Design the moving handle of an eyelash curler. A finger squeezes it toward the fixed handle, and its short end lifts the jaw through a wire link.

With the tool upright and shut, measure from the pivot: x away from the fixed handle, z up.

- Pivot: a 2.4 mm pin between two cheeks 1.9 mm apart.
- Link: a 1.5 mm wire passes through the lever at x = -8.9, z = 5.6 mm and must turn freely. Its 2.1 mm heads have to be threaded through first. Its legs leave 2.1 mm between them.
- Finger: an opening of at least 13 x 20 mm, centred near x = 17, z = -45 mm.
- Motion: 42° to open, where the short end lands on a ledge 12 mm from the pivot on the fixed handle's side and 4 mm below it; 2.5° past shut when squeezed.
- Load: 10 N at the finger, 44 N at the link.
- Quantity: 500,000 a year, for daily use in a damp room.

The finger needs a loop and the pivot a thin flat blade. One 2.2 mm cold-drawn 304 wire, folded double, gives both. A wire former bends the 15 x 24 mm loop. A press then swages the two ends flat against each other, trims them and pierces both holes through the pair.

Each leaf is 0.9 mm thick, so the blade is 1.8 mm in a 1.9 mm gap. It follows a 21 mm arc, which leads from the link hole past the pivot and down toward the handle without a corner. It is 4.3 mm high at the pivot and 3.2 mm at its root, and a short ramp leads back to round wire. At the pivot each leaf needs 3.87 mm² of metal and the wire has 3.80, so the press must also upset it slightly lengthwise; to be tested.

Both holes are 2.5 mm. That gives the pin 0.1 mm of play and lets the link's 2.1 mm heads through. The tip reaches 12.6 mm from the pivot, far enough to land on the ledge. The round wire just behind the blade is stressed most: 10 N x 36 mm / (2 x 1.05 mm³) = about 170 MPa, a third of its yield.

The model, in FreeCAD:

```python
"""Lever. One wire folded at the tip of the finger loop; its ends are swaged flat against each other: the blade."""

import math

import FreeCAD as App
import Part
from FreeCAD import Vector

WIRE = 2.2
FOLD_R = WIRE  # half a wire inside, the tightest that drawn wire takes
LOOP_Y = FOLD_R + 0.1  # half the spacing of the strands in a loop
SHANK_Y = 1.15  # half their spacing where they run side by side
LOOP = [(0, 0, 38), (2.8, -11.4, 6.7), (18.1, -7.7, 10.2), (16.9, 7.5, 13.4), (5.3, 15.9, 10), (3, 19.3, FOLD_R)]  # out, up, radius
BLADE_T = 1.8  # the lever's two leaves, closed on each other
SHOULDER_D = 2.4
RIVET_PLAY = 0.1  # of the pin in the pivot hole
BLADE_R, BLADE_SLOPE = 21, 46.5
TIP_AT, LINK_AT, ROOT_AT = -35, -29, 22.5
BLADE = [(TIP_AT, -1.8, 2.2), (0, -2.15, 2.15), (ROOT_AT, -1.7, 1.5)]  # angle, lower edge, upper edge
TIP_ROUND, RAMP, KNEE, KNEE_R = 0.9, 2.4, 7.4, 25
LINK_HOLE, PIVOT_HOLE = 2.5, SHOULDER_D + RIVET_PLAY
Y_AXIS = Vector(0, 1, 0)
GRIP = App.Placement(Vector(8.9, 0, -46.5), App.Rotation(Y_AXIS, -3.3))  # the lever's shank, from the start of its loop


def at(place, *point):
    return place.multVec(Vector(*point))


def doubled(corners):
    """A strand's corners, and back again along its twin."""
    return corners + [(Vector(p.x, -p.y, p.z), r) for p, r in reversed(corners)]


def loop(shank):
    return [(at(shank, out, LOOP_Y, up), r) for out, up, r in LOOP]


def on_blade(angle):
    """A place on the blade's centre line, with x along it."""
    slope = App.Placement(Vector(0, 0, 0), App.Rotation(Y_AXIS, BLADE_SLOPE))
    turn = App.Placement(Vector(0, 0, -BLADE_R), App.Rotation(Y_AXIS, angle))
    return slope * turn * App.Placement(Vector(0, 0, BLADE_R), App.Rotation())


HANDLE = [(at(on_blade(ROOT_AT), KNEE, SHANK_Y, 0), KNEE_R), *loop(GRIP)]


def bent_wire(corners, d):
    first, last = corners[0][0], corners[-1][0]
    edges, start = [], first
    for (before, _), (p, r), (after, _) in zip(corners, corners[1:], corners[2:]):
        u, v = (before - p).normalize(), (after - p).normalize()
        half = u.getAngle(v) / 2
        setback = r / math.tan(half)
        middle = p + (u + v).normalize() * (r / math.sin(half) - r)
        bend_start, bend_end = p + u * setback, p + v * setback
        edges.append(Part.LineSegment(start, bend_start).toShape())
        edges.append(Part.Arc(bend_start, middle, bend_end).toShape())
        start = bend_end
    edges.append(Part.LineSegment(start, last).toShape())
    path = Part.Wire(edges)
    profile = Part.Wire(Part.makeCircle(d / 2, first, corners[1][0] - first))
    return path.makePipeShell([profile], True, False)


def blade():
    lower, upper = [[at(on_blade(row[0]), 0, -BLADE_T / 2, row[k]) for row in BLADE] for k in (1, 2)]
    outline = Part.Wire([
        Part.Arc(lower[0], lower[1], lower[2]).toShape(),
        Part.LineSegment(lower[2], upper[2]).toShape(),
        Part.Arc(upper[2], upper[1], upper[0]).toShape(),
        Part.LineSegment(upper[0], lower[0]).toShape(),
    ])
    solid = Part.Face(outline).extrude(Vector(0, BLADE_T, 0))
    across = [e for e in solid.Edges if e.BoundBox.YLength > BLADE_T / 2]
    tip = sorted(across, key=lambda e: e.CenterOfMass.x)[:2]
    return solid.makeFillet(TIP_ROUND, tip)


root, (_, lower, upper) = on_blade(ROOT_AT), BLADE[-1]
lever = blade()
for angle, d in ((0, PIVOT_HOLE), (LINK_AT, LINK_HOLE)):
    lever = lever.cut(Part.makeCylinder(d / 2, BLADE_T, at(on_blade(angle), 0, -BLADE_T / 2, 0), Y_AXIS))

root_end = root * App.Placement(Vector(0, 0, 0), App.Rotation(Y_AXIS, 90))  # z along the blade, x down
for side in (1, -1):
    y0, y1 = sorted((0, side * BLADE_T / 2))
    leaf = Part.makePolygon(
        [Vector(-upper, y0, 0), Vector(-lower, y0, 0), Vector(-lower, y1, 0), Vector(-upper, y1, 0)], True
    )
    strand = Part.Wire(Part.makeCircle(WIRE / 2, Vector(0, side * SHANK_Y, RAMP)))
    leaf.Placement = root_end
    strand.Placement = root_end
    lever = lever.fuse(Part.makeLoft([leaf, strand], True))
lever = lever.fuse(bent_wire(doubled([(at(root, RAMP, SHANK_Y, 0), 0), *HANDLE]), WIRE))

result = lever
Part.show(result)
```
